- Links axle and tyre of a small robot's drive wheel.
- Datum: wheel axis at mid-width; z points outboard, toward the arm. Sizes in mm.
- Axle: comes from +z; its knurled end, 3.6 across, lies from z −6 to 2. Beyond that it is 4 across.
- Tyre: soft, 63 across and 18 wide, moulded round this part; it needs at least 4 of rubber.
- Arm: a fixed boss round the axle, 12 across, ends at z 2.6; the arm's flat face is at z 10.
- Loads: 34 N on one wheel, 0.3 N m of drive torque.
- Surroundings: long hair, grit, damp floors.
- 100,000 a year, two in each robot.

Hair is the enemy here, so the hub is a cup with its closed side away from the arm. A ring inside it, with a 13 mm bore, overlaps the arm's 12 mm boss by 5 mm. That leaves a gap of about 0.6 mm with a turn in it.

ABS is stiff and cheap, and a suitable TPE bonds to it when the tyre is moulded on. The rim is 54 mm across, which leaves 4.5 mm for rubber. All its deep rooms open to one side, so a plain two-part mould makes it, with the sprue in the middle of the closed face.

The axle is pressed into a bore of 3.55 mm. Over 7.6 mm of grip, 0.3 N m shears the plastic with 300 / (2π × 1.78² × 7.6) = 2 MPa. Six ribs, 1.4 mm thick, tie rim and ring to the 2.2 mm web.

The part in CadQuery (millimetres):

```python
"""Wheel hub. Closed on the inboard side; its inner ring overlaps the arm's bush boss as a labyrinth."""

import cadquery as cq

FINE_DRAFT = 0.5
SMALL_BLEND = 0.8
TYRE_W = 18
HUB_D = 54
TRACK = 232
ARM_X = 126
AXLE_END_D = 3.6
AXLE_END_L = 8
AXLE_AT = -16

rim, half = HUB_D / 2, TYRE_W / 2 - 0.4
floor = ARM_X + AXLE_AT - TRACK / 2
web, rib_top = -half + 2.2, 3


def inside_corner(edge):
    """The corners around the web's upper face, up the ends of the ribs and across their tops."""
    z = edge.Center().z
    return (
        abs(z - web) < 0.01
        or abs(z - (web + rib_top) / 2) < 0.1
        or (abs(z - rib_top) < 0.01 and edge.Length() < 2)
    )


hub = (
    cq.Workplane("XZ")
    .polyline([
        (0, -half), (rim - 3, -half), (rim - 2.8, -half + 0.5), (rim - 2, -half + 0.5), (rim - 1.8, -half),
        (rim - 0.15, -half), (rim, half), (rim - 2, half), (rim - 2.3, web),
        (8.5, web), (8.3, half - 1), (6.7, half - 1), (6.5, web), (4.1, web),
        (4, floor + AXLE_END_L), (AXLE_END_D / 2 + 0.3, floor + AXLE_END_L),
        (AXLE_END_D / 2 - 0.025, floor + AXLE_END_L - 0.4), (AXLE_END_D / 2 - 0.025, floor), (0, floor),
    ])
    .close()
    .revolve(360, (0, 0, 0), (0, 1, 0))
)
ribs = (
    cq.Workplane("XY", origin=(0, 0, -half + 1))
    .polarArray((7.5 + rim - 1) / 2, 0, 360, 6)
    .rect(rim - 1 - 7.5, 1.4)
    .extrude(rib_top + half - 1, taper=FINE_DRAFT)
)
hub = hub.union(ribs)

result = hub.edges().filter(inside_corner).fillet(SMALL_BLEND)
```
